Every time a pilot changes batteries, the quadcopter's battery plug is pushed and pulled with up to 40 N. This part takes that force, so that the soldered wires don't. Quantity: 10,000 a year.

Datum: middle of the base plate's top face, on which the part lies; y aft, mm.
- Plug: centred on (0, 38.5), upright through a slot of 5.8 x 10.8 in the base plate. Body 5.2 wide, 10.2 long, its upright edges rounded 1.2.
- Each side of the plug has a groove, from the plate's top face up to 2.55, which leaves a waist 4.0 wide.
- M2 screws come up through the base plate at (±3.5, 29.8), with nuts on top.
- Two bosses of 4 mm diameter stand at (±4.6, 45.7).
- The plug has bare terminals above: the part must insulate.

The grooves ask for a flat fork that slides in from the front. Phenolic laminate of 2.5 mm fits their 2.55 mm height only if it is sanded down from 3 mm sheet to between 2.4 and 2.5 mm, since stock sheet varies by about 0.2 mm either way. It insulates, and is simply drilled and routed.

The slot between the prongs is 4.2 mm wide, so each prong reaches 0.5 mm into its groove along nearly all of the plug's length. The prongs are 4.4 mm wide and end at y = 43.5, short of the bosses.

When the battery is pulled off, the fork is pressed onto the base plate and hardly bends. Pushing it on is the worse case, since the fork then lifts against its two screws, 8.7 mm from the plug's middle. Through the screw holes 8.6 mm of width is left, at the thinnest 2.4 mm thick: 40 N x 8.7 / (8.6 x 2.4²/6) = 42 MPa, which the laminate carries. The inner corners of the slot are rounded 1.1 mm. If the slot ended at y = 33.3, only 0.1 mm ahead of the plug, these corners would cut 0.2 mm into those of the plug's waist. So the slot goes 1.1 mm deeper, to y = 32.2, and the rounding lies wholly ahead of the plug.

The model, in FreeCAD:

```python
"""Plug plate. A fork that holds the battery plug by its waist."""

import math

import FreeCAD as App
import Part
from FreeCAD import Vector

SIDES = (1, -1)
M2_CLEAR = 2.2
PLATE_T = 2.5
PLUG_Y = 38.5
PLUG = (5.2, 10.2, 10.5)
PLUG_WAIST = 4.0
FORK_T, FORK_W, FORK_Y, FORK_SCREWS = PLATE_T, 13.0, (26.5, 43.5), [(s * 3.5, 29.8) for s in SIDES]


def outline(points):
    """A closed outline through (u, v, corner radius)."""
    corners = [Vector(u, v, 0) for u, v, radius in points]
    arcs = []
    for i, (u, v, radius) in enumerate(points):
        corner = corners[i]
        back = (corners[i - 1] - corner).normalize()
        ahead = (corners[(i + 1) % len(corners)] - corner).normalize()
        half_angle = back.getAngle(ahead) / 2
        setback = radius / math.tan(half_angle)
        middle = (back + ahead).normalize() * (radius / math.sin(half_angle) - radius)
        arcs.append((corner + back * setback, corner + middle, corner + ahead * setback))
    edges = []
    for i, (start, middle, end) in enumerate(arcs):
        edges.append(Part.Arc(start, middle, end).toShape())
        edges.append(Part.LineSegment(end, arcs[(i + 1) % len(arcs)][0]).toShape())
    return Part.Face(Part.Wire(edges))


def both(half):
    """Half an outline and its mirror image."""
    return [*half, *((-p[0], *p[1:]) for p in reversed(half))]


corner = 1.1
root = PLUG_Y - PLUG[1] / 2 - 0.1 - corner  # the slot's rounding lies wholly ahead of the plug
fork = outline(both([
    (FORK_W / 2, FORK_Y[0], 2),
    (FORK_W / 2, FORK_Y[1], 1.5),
    (PLUG_WAIST / 2 + 0.1, FORK_Y[1], 1),
    (PLUG_WAIST / 2 + 0.1, root, corner),
])).extrude(Vector(0, 0, FORK_T))
for x, y in FORK_SCREWS:
    fork = fork.cut(Part.makeCylinder(M2_CLEAR / 2, FORK_T + 2, Vector(x, y, -1)))

result = fork
Part.show(result)
```
